One axle design serves both the driven rear and the free front of a small race car, so 6,000 are needed a year. Measured from the car's middle, it turns in plain bearings of 3.3 mm bore from 33.9 to 58.9 mm on each side, backed by the deck out to 50.8 mm, and plastic wheels with 3.08 mm bores are pressed on until flush with its ends at 71 mm. At the rear, a gear with a 3.16 mm bore and an 8 mm hub is pressed on from the left, must stop with its right face 14 mm left of the middle, and passes 18 mN·m. A leaning hand puts 20 N on each front wheel, 65.3 mm out; the car is used outdoors.

Bright 304 wire of 3.175 mm runs with 0.125 mm of play in the bearings and grips the wheels by 0.095 mm. It needs no plating against rust, which would spoil both fits. The hand bends it with 20 x 14.5 = 290 N·mm, or 92 MPa on 3.14 mm³.

A collar 4.2 mm across and 1.2 mm long is upset on the rod, with its left face 14 mm from the middle. The gear is pushed against it, so nobody has to measure. Cold heading forms the collar and the 0.4 mm points on the ends from the same wire, without chips.

The gear's bore alone would grip by only 0.015 mm. Its seat is therefore knurled by rolling to 3.45 mm, which is drawn plain here. At the front, collar and knurl stay unused, which is the price of having one part.

CAD program (FreeCAD, mm):

```python
"""Axle. Both axles are alike; the front one leaves its knurl and collar unused."""

import FreeCAD as App
import Part
from FreeCAD import Vector

AXLE_D, AXLE_L, AXLE_CHAMFER = 3.175, 142, 0.4  # 1/8 inch rod
STOP_D, STOP_L = 4.2, 1.2  # an upset collar that the gear is pressed against
GEAR_HUB_L = 8
GEAR_X = -18
STOP_X = GEAR_X + GEAR_HUB_L / 2

axle = Part.makeCylinder(AXLE_D / 2, AXLE_L, Vector(0, 0, -AXLE_L / 2))
axle = axle.makeChamfer(AXLE_CHAMFER, [e for e in axle.Edges if isinstance(e.Curve, Part.Circle)])
stop = Part.makeCylinder(STOP_D / 2, STOP_L, Vector(0, 0, STOP_X))

result = axle.fuse(stop).removeSplitter()
Part.show(result)
```
